A folding propeller has two blades, each on an upright M3 hinge screw. The screws stand 44 mm apart, with the motor's shaft midway, and a bar holds them below the blades. We need the piece that ties them together above.

At full speed each blade pulls outward with about 750 N, and roughly half of it, 360 N, arrives at this piece. It sits under the screws' heads, on 5 mm bushes.

Four button-head screws, with heads of 5.7 mm, fasten the bar to the motor. They lie on a 15 mm circle about the shaft, two on the line of the hinges and two across it. A driver and the heads must pass with the propeller fully built, because it is balanced on the bench and fitted whole. The blades' roots are 12 mm wide and fold by at least 90 degrees. Quantity: 600 a year.

Two equal pulls in opposite directions ask for nothing more than a flat tie. I cut it by laser from 2 mm 6061 sheet: a slot shape, 56 mm long and 12 mm wide, so its round ends match the blade roots and leave the blades room to fold.

The hinge holes are 3.2 mm, close round the M3 screws. Four openings of 6.2 mm let the motor screws' heads through. Two lie on the centre line as full holes. The two across it break through the edges and become shallow notches, which saves me widening the strap.

The weakest place is beside a full hole, where 12 - 6.2 = 5.8 mm of width is left. With 360 N on 5.8 x 2 mm, the stress is 31 MPa, about a ninth of the alloy's yield. The strap is symmetrical, so it can't be fitted the wrong way round.

The model, in CadQuery:

```python
"""Hub strap."""

import cadquery as cq

HUB_PCD = 15
HINGE_R = 22
ROOT_D = 12
STRAP_T = 2
STRAP_KEY_HOLE = 6.2

HINGES = [(HINGE_R, 0), (-HINGE_R, 0)]

result = (
    cq.Workplane("XY")
    .slot2D(2 * HINGE_R + ROOT_D, ROOT_D)
    .extrude(STRAP_T)
    .faces(">Z")
    .workplane(origin=(0, 0, 0))
    .pushPoints(HINGES)
    .hole(3.2)
    .polarArray(HUB_PCD / 2, 0, 360, 4)
    .hole(STRAP_KEY_HOLE)  # they pass the hub screws, so a propeller goes on and off whole
)
```
